This piece takes the drive of a toy's small motor round a right angle and passes it on. It runs loose on a 2.3 mm round steel shaft, greased, at about 1,750 rpm.

Measure z along the shaft from the piece's back, which runs on a fixed boss.
- Motor pinion: 8 teeth, module 0.5, 20 degrees, 5.2 mm over the tips, 2.65 mm at the root. Its axis crosses the shaft squarely at z = 4.4, and its teeth lie 7.2 to 10.5 mm from the shaft. Reduce it 4 to 1.
- Driven wheel: 42 teeth, module 0.5, profile shift -0.4, on a parallel axis 13 mm away, from z = 3.9 to 5.4. Reduce 4.2 to 1.
- A fixed boss, at most 5.2 mm across, stands on that axis up to z = 3.7.
- The next gear on our shaft starts at z = 7.4.

The stalled motor gives 0.2 mN m. We need 100,000 a year.

Two reductions on one loose piece: 32 teeth on the face of a disc for the motor, and a 10-tooth gear on its hub for the wheel. The load is tiny, 0.2 mN m / 2 mm = 0.1 N at the pinion, so running decides the material: acetal on greased steel, in a 2.43 mm bore.

The face teeth stand between radius 8 and 8.8 mm. Their flanks lean 20 degrees at the inner end and 28.5 at the outer, since the pinion's involute asks for more lean toward the rim, and keep a 0.3 mm tip throughout. They reach z = 2.8 at most, which leaves at least 0.27 mm to the pinion's root. The disc is 18.2 mm across and clears the fixed boss by at least 1.3 mm.

The hub gear has a shift of +0.4 to match the wheel. It ends at z = 7.25, 0.15 mm short of the next gear. Both sets of teeth open to the same side, so a plain two-part injection mould makes the piece, fed on its back.

The model, in CadQuery:

```python
"""Crown gear. Its teeth lean more toward the rim, as the pinion's involute asks."""

import math
import cadquery as cq

LEAD_IN = 0.35
FINE = 0.5
PINION_TEETH = 10
FINE_SHIFT = 0.4
FINE_BACKLASH = 0.06
CROWN_TEETH = 32
CROWN_TOOTH = [(8, 1.25, 0.3, 1.3), (8.8, 1.55, 0.3, 1.15)]  # radius, root, tip and height at each end
GEAR_BORE = 2.43
WHEEL_T = 1.5
X_CROWN = -4.4
X_GREEN_2 = 3
GEAR_GAP = 0.15


def polar(r, angle):
    return r * math.cos(math.radians(angle)), r * math.sin(math.radians(angle))


def gear(plane, module, teeth, shift, backlash, addendum, dedendum=1.25):
    """The outline of a 20 degree involute gear with a tooth on +X, its root inside the base circle."""
    pitch, pressure = module * teeth / 2, math.radians(20)
    base, tip, root = pitch * math.cos(pressure), pitch + module * (addendum + shift), pitch - module * (dedendum - shift)
    middle = (base + tip) / 2

    def half(r):
        a = math.acos(min(1, base / r))
        thick = module * (math.pi / 2 + 2 * shift * math.tan(pressure)) - backlash
        return math.degrees(thick / 2 / pitch + math.tan(pressure) - pressure - math.tan(a) + a)

    outline = plane.moveTo(*polar(root, -half(root)))
    for k in range(teeth):
        angle = 360 * k / teeth
        if k > 0:
            outline = outline.lineTo(*polar(root, angle - half(root)))
        outline = (
            outline.lineTo(*polar(base, angle - half(base)))
            .threePointArc(polar(middle, angle - half(middle)), polar(tip, angle - half(tip)))
            .lineTo(*polar(tip, angle + half(tip)))
            .threePointArc(polar(middle, angle + half(middle)), polar(base, angle + half(base)))
            .lineTo(*polar(root, angle + half(root)))
        )
    return outline.close()


def tooth_end(root, tip, height):
    return [(-root / 2, WHEEL_T), (root / 2, WHEEL_T), (tip / 2, WHEEL_T + height), (-tip / 2, WHEEL_T + height)]


length = X_GREEN_2 - GEAR_GAP - X_CROWN
(r_in, *inner), (r_out, *outer) = CROWN_TOOTH

wheel = cq.Workplane("XY").circle(r_out + 0.3).extrude(WHEEL_T)

tooth = (
    cq.Workplane("YZ", origin=(r_in, 0, 0))
    .polyline(tooth_end(*inner)).close()
    .workplane(offset=r_out - r_in)
    .polyline(tooth_end(*outer)).close()
    .loft(ruled=True)
)
teeth = (
    cq.Workplane("XY")
    .polarArray(0, 0, 360, CROWN_TEETH)
    .eachpoint(lambda place: tooth.val().moved(place))
)

# The small gear on a wheel's hub, with the bore of both; its end goes onto the shaft first.
pinion = gear(
    cq.Workplane("XY", origin=(0, 0, WHEEL_T)), FINE, PINION_TEETH, FINE_SHIFT, FINE_BACKLASH, 0.9
).extrude(length - WHEEL_T)
bore = (
    cq.Workplane("XZ")
    .polyline([
        (0, 0),
        (GEAR_BORE / 2, 0),
        (GEAR_BORE / 2, length - LEAD_IN),
        (GEAR_BORE / 2 + LEAD_IN, length),
        (0, length),
    ])
    .close()
    .revolve(360, (0, 0), (0, 1))
)

result = wheel.union(teeth).union(pinion).cut(bore)
```
